Two landing hoops lean toward each other under a spraying drone. A bar in front and another behind keep them from spreading; 600 a year in all.

At the bar's height the hoops' legs are 30 mm tubes, 610.8 mm apart between axes and about 9° off square to the bar. On each leg sits a split plastic tee with a 28 mm bore toward the bar, 90 mm long from the leg's axis. Its halves are drawn together by M5 bolts, square to bar and leg, at 38 and 72 mm from that axis, and these may pass through the bar. The bar must not touch the leg.

A hard landing pulls it with about 400 N. The front bar also carries radars of under 1 kg on ring clamps between the tees. It gets wet with farm chemicals.

The tees' bores and the ring clamps both want a round bar of 28 mm. What remains is wall, length and holes.

The loads are small. With a 1.5 mm wall the section at a bolt hole is 108 mm², so 400 N gives 4 MPa. The radars at three times their weight, hung at midspan, add about 6 MPa. A thinner wall would carry that too, but would dent sooner under the clamps. Stock 6063-T6 tube, sawn to length and anodised, is enough.

I cut it to 566.8 mm, so each end stops 22 mm from the leg's axis. That leaves 7 mm to the tube on the bar's own axis and, since the leg slants, 4.5 mm at the nearest edge of the end. At each end two 5.5 mm holes, 16 and 50 mm in, let the tee's own bolts pass through. The bar then can't pull out or turn, even if the plastic relaxes its grip. All four holes are drilled in one jig, since they set the distance between the hoops.

The model, in build123d:

```python
"""Crossbar: x runs along it from midway between the two legs, z along the tees' bolts."""

from collections import namedtuple
from math import radians, tan
from build123d import *

def tand(angle):
    return tan(radians(angle))


BOTH = (1, -1)
Z = Vector(0, 0, 1)
PITCH = {3: 0.5, 4: 0.7, 5: 0.8, 6: 1, 8: 1.25, 10: 1.5, 12: 1.75}  # ISO metric coarse
CLEAR = {3: 3.4, 4: 4.5, 5: 5.5, 6: 6.6, 8: 9, 10: 10.5}
CORE = {3: 2.5, 4: 3.3, 5: 4.2, 6: 5, 8: 6.8, 10: 8.5, 12: 10.2}
Bore = namedtuple("Bore", "at along d depth kind fine", defaults=["drill", None])  # kind: drill, flat, ream or tap; fine: a thread's pitch, if not coarse
LEG_LEAN = 10
FOOT_X = 347
FOOT_D = 42
BAR_D, BAR_WALL, BAR_Z, BAR_SHORT = 28, 1.5, 257, 22
BAR_X = FOOT_X - (BAR_Z - FOOT_D / 2) * tand(LEG_LEAN)
TEE_BOLTS = (0, 38, 72)


def toward(at, way):
    """A place whose z points that way."""
    return Plane(Vector(at), z_dir=Vector(way)).location


def core_and_pitch(hole):
    return (hole.d - hole.fine, hole.fine) if hole.fine else (CORE[hole.d], PITCH[hole.d])


def drill(holes):
    """Cuts holes in the piece being built. Threads stand at their major diameter, over a deeper core hole."""
    tools = []
    for hole in holes:
        r, depth = hole.d / 2, hole.depth
        section = [(0, 0), (r, 0), (r, depth)]
        if hole.kind == "tap":
            core, pitch = core_and_pitch(hole)
            r = core / 2
            section += [(r, depth), (r, depth := depth + 3 * pitch)]
        section.append((0, depth + 0.6 * r * (hole.kind in ("drill", "tap"))))
        tools.append(toward(hole.at, hole.along) * Solid.revolve(Face(Wire.make_polygon([(x, 0, z) for x, z in section])), 360, Axis.Z))
    add(tools, mode=Mode.SUBTRACT)


BAR_HOLES = [Bore((s * (BAR_X - x), 0, BAR_D / 2), -Z, CLEAR[5], BAR_D + 1) for x in TEE_BOLTS[1:] for s in BOTH]

with BuildPart() as bar:
    with BuildSketch(Plane.YZ):
        Circle(BAR_D / 2)
        Circle(BAR_D / 2 - BAR_WALL, mode=Mode.SUBTRACT)
    extrude(amount=BAR_X - BAR_SHORT, both=True)
    drill(BAR_HOLES)

result = bar.part
```
